- Hidden ring that locks a vise's swivel: two screws pull it up against the underside of a lip on the fixed base. It turns with the vise.
- All heights from the bench top, diameters about the swivel axis.
- Lip: bore 110 mm, underside at 13 mm, above a recess 122 mm across.
- The vise's spigot ends above the ring at 17.5 mm and must never be touched.
- Two M10 screws, 47 mm either side of the axis, come from above; their tips end at 3 mm.
- A 60 mm circle in the middle stays open for a spanner.
- Each screw pulls 4 kN. Half a turn of slack lowers the ring 0.75 mm; it may not reach the bench.
- 5,000 a year, indoors, out of sight.

Between bench and spigot there are 17.5 mm, and the threads want most of it. The ring runs from 2 to 16.5 mm: slackened by half a turn it still clears the bench by 1.25 mm, and tightened it stays 1 mm below the spigot. The screws then engage over 13.5 mm, enough for 4 kN in grey iron.

It is 119 mm across at the bottom to enter the 122 mm recess. A turned shoulder at 13 mm presses on the lip, and the 109.4 mm step above it keeps the ring central in the 110 mm bore.

The 92 mm bore saves iron and leaves the middle open. Only at the screws does the ring thicken, into 22 mm bosses with 6 mm blends. It is sand cast with 2.4 degrees of draft, so it draws from the sand without a core; then the step is turned and the holes are drilled and tapped.

The model, in CadQuery:

```python
"""Clamp ring."""

import math
import cadquery as cq

DRAFT = 1.2  # the ring takes twice this
CAST_R = 3
LIP_Z = 13
RING_D, RING_BORE, RING_STEP_D, RING_BOTTOM, RING_TOP, BOSS_D = 119, 92, 109.4, 2, 16.5, 22
LOCK_Y = 47
LOCK_D = 10
LOCK_PLACES = [(0, -LOCK_Y), (0, LOCK_Y)]

# centre of the fillet between the bore and a boss, and the points where it meets them
bore_r, boss_r, fillet_r = RING_BORE / 2, BOSS_D / 2, 2 * CAST_R
to_axis, to_boss = bore_r - fillet_r, boss_r + fillet_r
fillet_y = (to_axis**2 + LOCK_Y**2 - to_boss**2) / (2 * LOCK_Y)
fillet_x = math.sqrt(to_axis**2 - fillet_y**2)
bore_x, bore_y = fillet_x * bore_r / to_axis, fillet_y * bore_r / to_axis
boss_x = fillet_x * boss_r / to_boss
boss_y = LOCK_Y + (fillet_y - LOCK_Y) * boss_r / to_boss

# the bore, with the lock bosses standing into it, opens upwards
opening = (
    cq.Workplane("XY", origin=(0, 0, RING_BOTTOM))
    .moveTo(bore_x, bore_y)
    .threePointArc((bore_r, 0), (bore_x, -bore_y))
    .tangentArcPoint((boss_x, -boss_y), relative=False)
    .threePointArc((0, boss_r - LOCK_Y), (-boss_x, -boss_y))
    .tangentArcPoint((-bore_x, -bore_y), relative=False)
    .threePointArc((-bore_r, 0), (-bore_x, bore_y))
    .tangentArcPoint((-boss_x, boss_y), relative=False)
    .threePointArc((0, LOCK_Y - boss_r), (boss_x, boss_y))
    .tangentArcPoint((bore_x, bore_y), relative=False)
    .close()
    .extrude(RING_TOP - RING_BOTTOM, taper=-2 * DRAFT)
)

# the step that stands in the lip's bore; the shoulder round its foot presses on the lip
step = (
    cq.Workplane("XY", origin=(0, 0, LIP_Z))
    .circle(RING_STEP_D / 2)
    .extrude(RING_TOP - LIP_Z)
)

result = (
    cq.Workplane("XY", origin=(0, 0, RING_BOTTOM))
    .circle(RING_D / 2)
    .extrude(LIP_Z - RING_BOTTOM, taper=2 * DRAFT)
    .union(step)
    .cut(opening)
    .faces(">Z")
    .workplane(origin=(0, 0, RING_TOP))
    .pushPoints(LOCK_PLACES)
    .hole(LOCK_D)
)
```
